- Purpose: carries an upright camera plate on the stator of a gimbal's pitch motor.
- Datum: the motor's axis and the stator's mounting face, on which the foot lies.
- Stator: 27.7 mm across; four M2 threads, 3.6 mm deep, on a 13 mm circle at 45° to the plate's direction.
- Camera plate: 3 mm thick, its edge against the foot's other face, from 11 to 14 mm off the axis. Two M2 threads in that edge, 11 mm apart.
- The camera's end may touch the face on the plate's side.
- A sensor board behind the plate, 24 mm wide and out to 15.2 mm from the axis, needs cover from above. Its four wires, a 1.4 mm bundle, run to the hollow shaft on the axis.
- Room: 23 mm round the axis, 3 mm thick.
- Landing: 8.6 N on the camera, 31.5 mm beyond the plate's edge.
- Yearly need: 1,500. Dry, outdoors.

Both faces must stay clear: the stator lies on one, and the camera may touch the other. The two plate screws even sit under the stator's rim, 13.7 mm from the axis. So all six heads are countersunk, four from the camera's side and two from the stator's.

That asks for thickness. In 2.4 mm of FR4 a countersink about 1.1 mm deep leaves some 1.3 mm under the head. The foot is drilled and routed as a bare board, then countersunk in a jig.

A 25 mm pad carries a 24 mm wide stem that reaches 16.5 mm from the axis, past the sensor board. It is as wide as the board: a 20 mm stem would leave 2 mm bare at each end. A 2.6 mm slot from the 6 mm centre hole to the end lets the wires lie within the thickness. Because it is open, they can be laid in from the side.

The landing puts 8.6 x 31.5 = 271 N mm on the line of the plate screws. About 12.4 mm of full width remains there, so the stress is 271/11.9 = 23 MPa. A 20 mm stem would keep 8.4 mm, which brings it up to 271/8.1 = 33 MPa.

The part in build123d (millimetres):

```python
"""Camera foot. z = 0 is the face towards the camera plate; the stator lies on the other, at z = PAD_T."""

import math
from build123d import *

M2_CLEAR = 2.2
SUNK_D = 4.48
BASE_PCD = 13
PAD_D, PAD_T, PAD_HOLE = 25, 2.4, 6
FOOT_W, FOOT_SCREW_PITCH, FOOT_MARGIN, WIRE_SLOT_W = 24, 11, 4, 2.6  # the stem is as wide as the sensor board
CAMERA_Y = 11  # the face on which the camera's back lies, from the pitch axis
PLATE_T = 3
FOOT_L = CAMERA_Y + PLATE_T / 2 + FOOT_MARGIN  # it reaches past the sensor board


def pair(pitch):
    return (-pitch / 2, pitch / 2)


def bolt_circle(pcd, start=45):
    return [(pcd / 2 * math.cos(math.radians(a)), pcd / 2 * math.sin(math.radians(a))) for a in range(start, 360, 90)]


def both_sides(half):
    """A closed outline from its half above the x axis."""
    return [(x, -y) for x, y in half] + half[::-1]


def corners_at(sketch, radius):
    return [v for v in sketch.vertices() if abs(math.hypot(v.X, v.Y) - radius) < 1e-4 and abs(v.Y) > 1]


def pad_outline(half):
    """A round pad for a stator at the origin, on a stem along +x."""
    with BuildSketch() as outline:
        Circle(PAD_D / 2)
        Polygon(*both_sides(half), align=None)
        fillet(corners_at(outline, PAD_D / 2), 2)
    return outline.sketch


FOOT_SCREWS = [(CAMERA_Y + PLATE_T / 2, y) for y in pair(FOOT_SCREW_PITCH)]


def foot_outline():
    with BuildSketch() as outline:
        add(pad_outline([(0, FOOT_W / 2), (FOOT_L, FOOT_W / 2)]))
        Circle(PAD_HOLE / 2, mode=Mode.SUBTRACT)
        Rectangle(FOOT_L, WIRE_SLOT_W, align=(Align.MIN, Align.CENTER), mode=Mode.SUBTRACT)  # way of the sensor wires
        fillet(corners_at(outline, PAD_HOLE / 2) + outline.vertices().group_by(Axis.X)[-1], 0.8)
    return outline.sketch


with BuildPart() as foot:
    extrude(foot_outline(), amount=PAD_T, dir=(0, 0, 1))
    # All heads are sunk: the stator lies on one face, and the camera's end may touch the other
    with Locations(*[(x, y, PAD_T) for x, y in FOOT_SCREWS], *[Location((x, y, 0), (180, 0, 0)) for x, y in bolt_circle(BASE_PCD)]):
        CounterSinkHole(M2_CLEAR / 2, SUNK_D / 2, counter_sink_angle=90)

result = foot.part
```
